This is the body of a ball nut for a 15.875 mm screw with a 5 mm right-hand lead, loaded with 3,250 N either way. Lengths start at the flange's free face and angles at the horizontal. Its barrel enters a bracket's 28 H7 bore from 10 mm on, and barrel and rear wiper must end by 50 mm. The bracket's M5 holes sit on a 38 mm circle at 0, 45, 135, 180, 225 and 315°, with screws only at 135 and 315°, under a table 20 mm above the axis. Balls of 3.175 mm run on a 16.6 mm circle in four circuits, each closed by an 11 mm round insert: at 180° and 15.75 mm, then every 90° and 6.25 mm. At each end a 21 mm wiper enters 4 mm, held by two M3 screws 2.4 mm in, at 90 and 270° in front and 162 and 342° behind. It needs an M6 grease nipple. 60,000 a year.

The track must be hard and the rest tough and easy to drill, so I take 16MnCr5 and case harden the track 0.8 mm deep. The body is turned with its groove, then milled and drilled; after hardening the seats are ground and the track is lapped.

The barrel measures 27.98 mm, and a relief at the flange lets the bracket seat squarely. The flange is 48 by 10 mm, with flats 39.7 mm apart, so it stays 0.15 mm below the table when they are set level. The bore of 17.3 mm clears the screw by 0.7 mm.

At 45 mm long, the body holds the four circuits and a 21.2 mm wiper seat, 4.2 mm deep, at each end. The front M3 holes come out in the flats. The nipple's port enters the flange's rim at −22.5°, midway between two screw holes, with 1.5 mm of wall to each, and opens into the bore at the front wiper's inner end.

CAD program (CadQuery, mm):

```python
"""Nut body. The flange's free face lies at z = 0."""

import math
import cadquery as cq

EDGE = 0.5  # chamfers and lead-ins
SMALL_EDGE = 0.3
M3 = (3, 0.5)
M6 = (6, 1)
SCREW_D = 15.875  # size 16, from 5/8 inch bright bar
LEAD = 5
BALL_CIRCLE_R = 8.3
FLANK_R = 1.7
FLANK_OFFSET = 0.075  # of each flank's centre from the ball's, both ways
SHOULDER_R, SHOULDER_RUNOUT = 0.5, 0.05
UNDERCUT, GROOVE_W = 0.2, 1.1  # depth and width of the grinding relief behind the flange
NUT_L, NUT_BORE = 45, 17.3
BARREL_D, BARREL_PLAY = 28, 0.02
FLANGE_D, FLANGE_T = 48, 10
FLANGE_FLATS = 39.7  # 40 h13, so that the builder's table lies on the housing alone
BOLT_CIRCLE_R, BOLT_HOLE_D = 19, 5.5
BOLT_ANGLES = [0, 45, 135, 180, 225, 315]
PORT_ANGLE, PORT_THREAD_L, PORT_DRILL_L, PORT_WAY_D = -22.5, 7.5, 9.5, 3
CIRCUITS = 4
FIRST_DEFLECTOR_Z, FIRST_DEFLECTOR_ANGLE = 15.75, 180
TRACK_PHASE = FIRST_DEFLECTOR_Z - LEAD / 2 - LEAD * FIRST_DEFLECTOR_ANGLE / 360  # where the nut's groove passes +X
DEFLECTOR_D = 11
WIPER_D = 21
WIPER_PLAY = 0.2
WIPER_SEAT_L, WIPER_SEAT_R, WIPER_PROUD = 4.2, 0.5, 1.5
WIPER_L = WIPER_SEAT_L - WIPER_PLAY + WIPER_PROUD
WIPER_SCREW_Z, WIPER_SCREW_ANGLES = 2.4, [90, 270]  # in the flange's flats


def polar(radius, angle, z=0):
    return (radius * math.cos(math.radians(angle)), radius * math.sin(math.radians(angle)), z)


def radial(radius, angle, z):
    """A workplane whose normal points away from the screw's axis."""
    return cq.Workplane(cq.Plane(origin=polar(radius, angle, z), xDir=(0, 0, 1), normal=polar(1, angle)))


BOLT_HOLES = [polar(BOLT_CIRCLE_R, a)[:2] for a in BOLT_ANGLES]
DEFLECTORS = [(FIRST_DEFLECTOR_ANGLE + k * 360 / CIRCUITS, FIRST_DEFLECTOR_Z + k * LEAD * (1 + 1 / CIRCUITS)) for k in range(CIRCUITS)]
WIPER_MIDDLE = WIPER_L / 2 - WIPER_PROUD
FRONT_TURN, REAR_TURN = [(z - TRACK_PHASE) / LEAD * 360 for z in (WIPER_MIDDLE, NUT_L - WIPER_MIDDLE)]  # of each wiper, wound home
WIPER_SCREWS = [(a, WIPER_SCREW_Z) for a in WIPER_SCREW_ANGLES] + [(FRONT_TURN + REAR_TURN - a, NUT_L - WIPER_SCREW_Z) for a in WIPER_SCREW_ANGLES]


def groove_section(land_r):
    """The gothic arch with its rounded shoulders, as (radius, z), in a screw or a bore whose land has this radius."""
    out = 1 if land_r < BALL_CIRCLE_R else -1
    centre = cq.Vector(BALL_CIRCLE_R + out * FLANK_OFFSET, -FLANK_OFFSET)
    root = cq.Vector(centre.x - out * math.sqrt(FLANK_R**2 - FLANK_OFFSET**2), 0)
    crest_r = land_r + out * SHOULDER_RUNOUT
    shoulder_x = crest_r - out * SHOULDER_R
    shoulder = cq.Vector(shoulder_x, centre.y + math.sqrt((FLANK_R + SHOULDER_R) ** 2 - (centre.x - shoulder_x) ** 2))
    blend = centre + (shoulder - centre).normalized() * FLANK_R
    crest = cq.Vector(crest_r, shoulder.y)
    flank_mid = centre + ((root - centre) + (blend - centre)).normalized() * FLANK_R
    shoulder_mid = shoulder + ((blend - shoulder) + (crest - shoulder)).normalized() * SHOULDER_R
    back_r = land_r + out * SMALL_EDGE
    return (
        cq.Workplane("XZ")
        .moveTo(back_r, -crest.y)
        .lineTo(crest.x, -crest.y)
        .threePointArc((shoulder_mid.x, -shoulder_mid.y), (blend.x, -blend.y))
        .threePointArc((flank_mid.x, -flank_mid.y), (root.x, root.y))
        .threePointArc((flank_mid.x, flank_mid.y), (blend.x, blend.y))
        .threePointArc((shoulder_mid.x, shoulder_mid.y), (crest.x, crest.y))
        .lineTo(back_r, crest.y)
        .close()
    )


def wound(section):
    """A (radius, z) section swept one turn along the lead from +X."""
    return section.sweep(cq.Wire.makeHelix(LEAD, LEAD, BALL_CIRCLE_R), isFrenet=True)


def leads(phase, length):
    return [(0, 0, phase % LEAD + k * LEAD) for k in range(-2, math.ceil(length / LEAD) + 1)]


seat, bore = (WIPER_D + WIPER_PLAY) / 2, NUT_BORE / 2
room = (
    cq.Workplane("XZ")
    .moveTo(0, 0)
    .lineTo(seat + SMALL_EDGE, 0)
    .lineTo(seat, SMALL_EDGE)
    .lineTo(seat, WIPER_SEAT_L - WIPER_SEAT_R)
    .tangentArcPoint((-WIPER_SEAT_R, WIPER_SEAT_R))
    .lineTo(bore, WIPER_SEAT_L)
    .lineTo(bore, NUT_L - WIPER_SEAT_L)
    .lineTo(seat - WIPER_SEAT_R, NUT_L - WIPER_SEAT_L)
    .tangentArcPoint((WIPER_SEAT_R, WIPER_SEAT_R))
    .lineTo(seat, NUT_L - SMALL_EDGE)
    .lineTo(seat + SMALL_EDGE, NUT_L)
    .lineTo(0, NUT_L)
    .close()
    .revolve(360, (0, 0), (0, 1))
    .rotate((0, 0, 0), (0, 0, 1), 45)
)
groove = wound(groove_section(bore)).val()
grooves = cq.Workplane("XY").pushPoints(leads(TRACK_PHASE, NUT_L)).eachpoint(lambda loc: groove.moved(loc))

flats = (
    cq.Workplane("XY")
    .box(2 * FLANGE_D, FLANGE_FLATS, NUT_L, centered=(True, True, False))
    .edges("|X")
    .chamfer(EDGE)
)
barrel = (
    cq.Workplane("XY")
    .circle((BARREL_D - BARREL_PLAY) / 2)
    .extrude(NUT_L)
    .rotate((0, 0, 0), (0, 0, 1), 45)
)
relief = (  # grinding relief
    cq.Workplane("XY", origin=(0, 0, FLANGE_T))
    .circle(BARREL_D / 2)
    .circle(BARREL_D / 2 - UNDERCUT)
    .extrude(GROOVE_W)
)
nut = (
    cq.Workplane("XY")
    .circle(FLANGE_D / 2)
    .extrude(FLANGE_T)
    .edges("%CIRCLE")
    .chamfer(EDGE)
    .intersect(flats)
    .union(barrel)
    .edges(">Z")
    .chamfer(EDGE)
    .cut(relief)
    .cut(cq.Workplane("XY").pushPoints(BOLT_HOLES).circle(BOLT_HOLE_D / 2).extrude(FLANGE_T))
    .cut(room)
    .cut(grooves)
)
for a, z in DEFLECTORS:
    nut = nut.cut(radial(0, a, z).circle(DEFLECTOR_D / 2).extrude(BARREL_D))
for a, z in WIPER_SCREWS:
    nut = nut.cut(radial(0, a, z).circle(M3[0] / 2).extrude(FLANGE_D / 2))

# M6 port for the taper thread of a DIN 71412 nipple, open to the bore
for diameter, depth in [
    (M6[0], PORT_THREAD_L),
    (M6[0] - M6[1], PORT_DRILL_L),
    (PORT_WAY_D, (FLANGE_D - SCREW_D) / 2),
]:
    nut = nut.cut(radial(FLANGE_D / 2, PORT_ANGLE, FLANGE_T / 2).circle(diameter / 2).extrude(-depth))

result = nut
```
